A wearable arm exoskeleton hangs on a vest. This part is the vest's back, between the wearer and a steel plate. Sizes are from the spine, with heights from the shoulder joint.

- Four round posts on the plate, 7.1 mm across, at ±44 mm and heights -78 and -138. They reach 3.3 mm in from the outer face, and a 12 mm washer is screwed to each end.
- Two shoulder pads are sewn on inside. Their lower edges run from height -52 at the spine to -79 at 117 mm out.
- Two waist pads are sewn on inside, from 25 to 57 mm out, heights -264 to -204.
- A foam lining 10 mm thick is held on inside by hook tape, ±70 mm wide, heights -190 to -54. It has a 14 mm well round each post's screw, whose head reaches 6.5 mm in from the panel's outer face.
- A cloth pocket is sewn on outside, ±81 mm wide, heights -180 to -76.
- It passes up to 15 N m from the plate to the body, and must be soft to wear.
- 150 a year.

The panel has to spread the plate's load over the back and give every seam something to hold. I cut it flat from 5 mm padded cloth; the pads sewn to it give the vest its shape, so it needs none of its own.

The thickness follows from the posts. They stop at 3.3 mm, so the washers squeeze 5 mm padding by a third and hold it firmly without crushing it flat. The screws' heads stand 1.5 mm out of the panel toward the wearer, so it is worn only with the foam lining on, whose wells keep them off the back.

The outline runs from height -266 to -42 and is about 300 mm across at its widest. The top edge overlaps the shoulder pads by 10 mm at the spine and by more further out. The bottom just covers the waist pads' lower edge. All corners are rounded, from 15 mm up, so none digs in.

The four holes are 7.4 mm, which lets the 7.1 mm posts through while the 12 mm washers still cover the cloth round them.

The part in CadQuery (millimetres):

```python
"""Back panel. Padded back of the vest."""

import cadquery as cq

GAP = 0.3
PAD_T = 5
PLATE_SCREWS = [(y, z) for y in (-44, 44) for z in (-78, -138)]
STANDOFF_D = 7.1
PANEL = [(108, -266, 20), (152, -208, 30), (143, -125, 150), (144, -42, 15)]  # half of its outline

corners = PANEL + [(-y, z, r) for y, z, r in PANEL[::-1]]

panel = cq.Workplane("XY").polyline([c[:2] for c in corners]).close().extrude(PAD_T)
for x, y, radius in corners:
    corner = cq.selectors.NearestToPointSelector((x, y, PAD_T / 2))
    panel = panel.edges("|Z").edges(corner).fillet(radius)

panel = (
    panel.faces(">Z")
    .workplane(origin=(0, 0, 0))
    .pushPoints(PLATE_SCREWS)
    .hole(STANDOFF_D + GAP)
)

result = panel
```
